An M8 clamp bolt swings on this pin, in a fork at the end of a steel bar. Heights are from the bar's lower face.

- Lower cheek: 0 to 3.43 mm, hole 4.1 mm.
- Gap: 3.43 to 11.58 mm. It holds the bolt's eye, 8 mm thick with a 5.1 mm hole.
- Upper cheek: 11.58 to 15 mm, hole 5.1 mm.
- Both outer faces have 90° countersinks, 6 mm across.

The bolt pulls with 3 kN. Its eye must turn freely for the life of the tool, and fitting the pin must not squeeze the fork shut. Nothing may stand above either face, since a press frame slides over them. The pin is never removed. It is fitted at a bench with a small press, and has to stand damp. We need 10,000 a year.

A pin that is permanent and flush at both ends suggests a rivet, but a plain one would close the fork as it is set. This pin is 5 mm thick through the upper cheek and the eye, then steps to 4 mm. The shoulder stands on the lower cheek and takes the setting force.

The head fills the upper countersink. The tail has a hollow 2.8 mm across and 1.5 mm deep, and its rim is flared to 6 mm in the lower countersink. A hollow end flares under less force than a solid one, so the shank does not swell and bind in the eye.

The hollow stops short of the shear plane at 3.43 mm, where the tail is solid: 1500 N/12.6 mm² = 120 MPa.

At 10,000 a year the pin is cold-headed from 23MnB4, soft enough to flare, and zinc-plated before fitting.

The model, in CadQuery:

```python
"""Pivot pin."""

import cadquery as cq

BAR_W = BAR_H = 15
FORK_W = 8.15  # the fork's gap, a close fit on the bolt's 8 mm eye
PIN_D, PIN_HEAD = 5, 6  # riveted flush at both ends
PIN_TAIL_D, PIN_TAIL_L = 4, (BAR_H - FORK_W) / 2  # the shoulder stands on the lower cheek, so riveting can't close the fork
HOLLOW_D, HOLLOW_DEPTH, HOLLOW_MOUTH = 2.8, 1.5, 4  # the tail's hollow end flares under too little load to swell the pin in the eye


def turned(points):
    """The solid that a half section of (radius, z) points sweeps about z."""
    return cq.Workplane("XZ").polyline(points).close().revolve(360, (0, 0), (0, 1))


def pin_section(*end):
    """Half section of a pivot pin, from its countersunk head past the shoulder, round this end and into the hollow."""
    return [(0, BAR_H), (PIN_HEAD / 2, BAR_H), (PIN_D / 2, BAR_H - (PIN_HEAD - PIN_D) / 2), (PIN_D / 2, PIN_TAIL_L),
            (PIN_TAIL_D / 2, PIN_TAIL_L), *end, (HOLLOW_D / 2, HOLLOW_DEPTH), (0, HOLLOW_DEPTH)]


def make_pivot_pin():
    return turned(pin_section((PIN_TAIL_D / 2, (PIN_HEAD - PIN_TAIL_D) / 2), (PIN_HEAD / 2, 0),
                              (HOLLOW_MOUTH / 2, 0), (HOLLOW_D / 2, (HOLLOW_MOUTH - HOLLOW_D) / 2)))


result = make_pivot_pin()
```
